Pushing the round motor plug home presses on a thin rear panel about 25 mm from its free right edge, and unplugging pulls on it. We want a stay that passes part of this force to a frame inside the case. Allow 50 N through it in either direction along y, still to be measured.

Seen from the rear, x runs right from the case's left side, y forward from the panel's outer face, z up from the shelf, in mm.

- Panel: two M3 threaded posts end at y 8, at x 143.5, z 74 and 82.
- Frame: an M3 threaded standoff faces left, its end at x 137, its axis at y 70, z 86.5.
- Motor socket: its round body reaches x 134.75 and y 12.
- A circuit board stands at x 149.

Panel and frame are fitted separately, so their positions vary a little. Indoor air, 0 to 40 °C. Quantity: 1,500 yearly.

The force runs along y, so I put a flat leg along y and load it mainly end to end. One bend turns a foot onto the two posts. The stay is laser cut from 1 mm stainless 304 and tumbled; its cut edges need no coating.

- **Leg:** at x 136 to 137 it lies flat on the standoff and passes the socket body by 1.25 mm. It is 22 mm high at the foot and 11 mm from y 30 on. As a pinned strip 11 × 1 mm and 61 mm long it would buckle at π² × 193,000 × 0.92/61² = about 470 N.
- **Foot:** the posts stand 7 mm beside the leg. The force passes 4.5 mm above the upper post, so it bends the foot unevenly; its strength at 50 N is to be tested. The foot ends 1.5 mm before the circuit board.
- **Holes:** 3.6 mm for M3, which takes up small differences.

The model, in build123d:

```python
"""Panel stay."""

from build123d import *

T = 1                                       # sheet; every bend's inside radius is one thickness
MID = T / 2
FLANGE, EDGE = 11, 6                        # flange width, screw line
CLEAR_D = 3.6
POSTS = [(12, 59), (105.5, 53), (143.5, 35), (143.5, 74), (143.5, 82)]
POST_L = 8
STAY_POSTS = POSTS[3:]
STAY_X, STAY_Z, STAY_SHOULDER, STAY_SCREW = 136, (70, 92), 30, (70, 86.5)
BELOW = (Align.CENTER, Align.CENTER, Align.MAX)
CUT = Mode.SUBTRACT


def places(way, level, points):
    """Places on the plane x, y or z = level, their z pointing along way; points give the other two coordinates."""
    turn = {"+z": (0, 0, 0), "-z": (180, 0, 0), "-y": (90, 0, 0), "+y": (-90, 0, 0), "+x": (0, 90, 0), "-x": (0, -90, 0)}[way]
    k = "xyz".index(way[1])
    return [Location((*p[:k], level, *p[k:]), turn) for p in points]


def about(middle, size):
    return middle - size / 2, middle + size / 2


def block(xs, ys, zs, mode=Mode.ADD):
    with Locations((xs[0], ys[0], zs[0])):
        Box(xs[1] - xs[0], ys[1] - ys[0], zs[1] - zs[0], align=Align.MIN, mode=mode)


def fold(axis, span, path, t=T):
    """Bent sheet over a span along an axis; path is its middle line in the other two coordinates."""
    plane = {"x": Plane.YZ.offset(span[0]), "y": Plane.XZ.offset(-span[1]), "z": Plane.XY.offset(span[0])}[axis]
    with BuildSketch(plane) as section:
        for side in (Side.LEFT, Side.RIGHT):
            with BuildLine():
                Polyline(*path)
                offset(amount=t / 2, side=side, kind=Kind.INTERSECTION)
            make_face()
        for before, corner in zip(path, path[1:-1]):
            for k, radius in ((1, 2 * t), (0, t)):
                fillet(section.vertices().sort_by_distance(Vector(corner))[:k + 1].sort_by_distance(Vector(before))[k], radius)
    extrude(section.sketch, span[1] - span[0], dir=plane.z_dir)


def holes(at, d, depth=T):
    with Locations(at):
        Cylinder(d / 2, depth, align=BELOW, mode=CUT)


leg, foot = STAY_X + MID, POST_L + MID
with BuildPart() as p:
    fold("z", STAY_Z, [(STAY_POSTS[0][0] + 4, foot), (leg, foot), (leg, STAY_SHOULDER)])
    block(about(leg, T), (STAY_SHOULDER, STAY_SCREW[0] + EDGE), about(STAY_SCREW[1], FLANGE))
    holes(places("-y", POST_L, STAY_POSTS), CLEAR_D)
    holes(places("-x", STAY_X, [STAY_SCREW]), CLEAR_D)

result = p.part
```
